- Job: hinges a landing leg under a drone's hub plate and lets it be locked down or up.
- Datum: the leg's pivot axis, fore and aft (y); z up.
- Hub plate: underside at z = 14.1, 1.9 mm thick, with a slot 28.2 x 8.2 mm along y. M3 screws pass at x ±5.5, y ±23 into a block above.
- Leg: a tongue 9.9 mm thick, centred on y = 0. Its toes need a flat stop at z = 11.1. It reaches about 15 mm round the pivot.
- Pivot: a 4 mm shoulder screw, 30 mm long, with an M3 lock nut.
- Lock: a 6 mm shoulder screw, 20 mm long with an M5 end, at z = -10, put in from the rear.
- Load: 140 N up, 110.4 mm outboard, so 15.5 N m about the pivot. It may also act 225 mm fore or aft: 31.5 N m.
- Works outdoors. 50 a year.

The lock screw carries the landing: 15.5/0.010 = 1,550 N, sideways. Each eye takes half. The front one holds the screw's shoulder over only 2.5 mm, and sees 775/(6 x 2.5) = 52 MPa. The fore-and-aft load would bend even the thinner eye alone, 30 x 7.5 mm, at 31,500/281 = 112 MPa.

The front eye is 14 mm thick, because only it is tapped M5. The reamed bore is 21 mm deep for a 20 mm shoulder, so the shoulder never bottoms and the head draws both eyes onto the tongue. Over the pivot the bracket is 31.5 mm wide, longer than that screw's shoulder, so the lock nut can set the hinge's friction.

A 1.5 mm key fits the plate's slot and relieves the screws of side load. The flange is 56 mm long, so the screw heads clear the eyes. The bracket is milled from a 6061 block, so that both eyes are reamed in line, then anodised.

The part in CadQuery (millimetres):

```python
"""Leg bracket. Two eyes under a flange with a key; the origin is on the pivot. It is the same left and right."""

import cadquery as cq

PLATE_T = 1.9
FLOOR_Z = 442  # top of the hub plate; this and LEG_Z are heights over the ground
UNDER_Z = FLOOR_Z - PLATE_T
M3_CLEAR = 3.4
LEAD_IN = 0.5
KEY_H = 1.5
LEG_Z = 426
EYE_R, EYE_GAP, EYE_FRONT, EYE_BACK, FORK_LEAD_IN = 15, 10, -19, 12.5, 1  # the front eye is thicker, for the lock screw's thread
EYE_H, EYE_W = UNDER_Z - LEG_Z, EYE_BACK - EYE_FRONT
LEG_FLANGE_L, LEG_FLANGE_T, LEG_KEY = 56, 3, (8, 28)
LEG_SCREW_Y = 23
LEG_SCREWS = [(x, y) for x in (-5.5, 5.5) for y in (-LEG_SCREW_Y, LEG_SCREW_Y)]
REAMED = 0.03  # over a ground pin or shoulder
LEG_BOLT_D = 4
LEG_LOCK_D, LEG_LOCK_L, LEG_LOCK_THREAD, LEG_LOCK_R = 6, 20, 5, 10  # the lock is an ISO 7379 shoulder screw, from behind
LEG_LOCK_BORE = LEG_LOCK_L + 1  # the shoulder doesn't bottom, so the head draws the eyes onto the tongue

roof, gap = EYE_H - LEG_FLANGE_T, EYE_GAP / 2
fork = [(gap, roof), (gap, FORK_LEAD_IN - EYE_R), (gap + FORK_LEAD_IN, -EYE_R)]

eyes = (
    cq.Workplane("XZ", origin=(0, EYE_BACK, 0))
    .moveTo(-EYE_R, roof)
    .lineTo(-EYE_R, 0)
    .threePointArc((0, -EYE_R), (EYE_R, 0))
    .lineTo(EYE_R, roof)
    .close()
    .extrude(EYE_W)
    .cut(
        cq.Workplane("YZ")
        .polyline(fork + [(-y, z) for y, z in fork[::-1]])
        .close()
        .extrude(EYE_R, both=True)
    )
)
flange = (
    cq.Workplane("XY", origin=(0, 0, roof))
    .rect(2 * EYE_R, LEG_FLANGE_L)
    .extrude(LEG_FLANGE_T)
    .edges("|Z")
    .fillet(3)
)
key = (
    cq.Workplane("XY", origin=(0, 0, EYE_H))
    .slot2D(LEG_KEY[1], LEG_KEY[0], 90)
    .extrude(KEY_H)
    .faces(">Z")
    .edges()
    .chamfer(LEAD_IN)
)

top = cq.Workplane("XY", origin=(0, 0, EYE_H))
back = cq.Workplane("ZX", origin=(0, EYE_BACK, 0))
lock = [(-LEG_LOCK_R, 0)]
bracket = (
    eyes.union(flange)
    .union(key)
    .copyWorkplane(top)
    .pushPoints(LEG_SCREWS)
    .hole(M3_CLEAR, LEG_FLANGE_T)
    .copyWorkplane(back)
    .pushPoints([(0, 0)])
    .hole(LEG_BOLT_D + REAMED, EYE_W)
    .copyWorkplane(back)
    .pushPoints(lock)
    .hole(LEG_LOCK_THREAD, EYE_W)
    .copyWorkplane(back)
    .pushPoints(lock)
    .hole(LEG_LOCK_D - 0.2, LEG_LOCK_BORE + 0.5)
    .copyWorkplane(back)
    .pushPoints(lock)
    .cskHole(LEG_LOCK_D + REAMED, LEG_LOCK_D + REAMED + 2 * LEAD_IN, 90, LEG_LOCK_BORE)
)

result = bracket
```
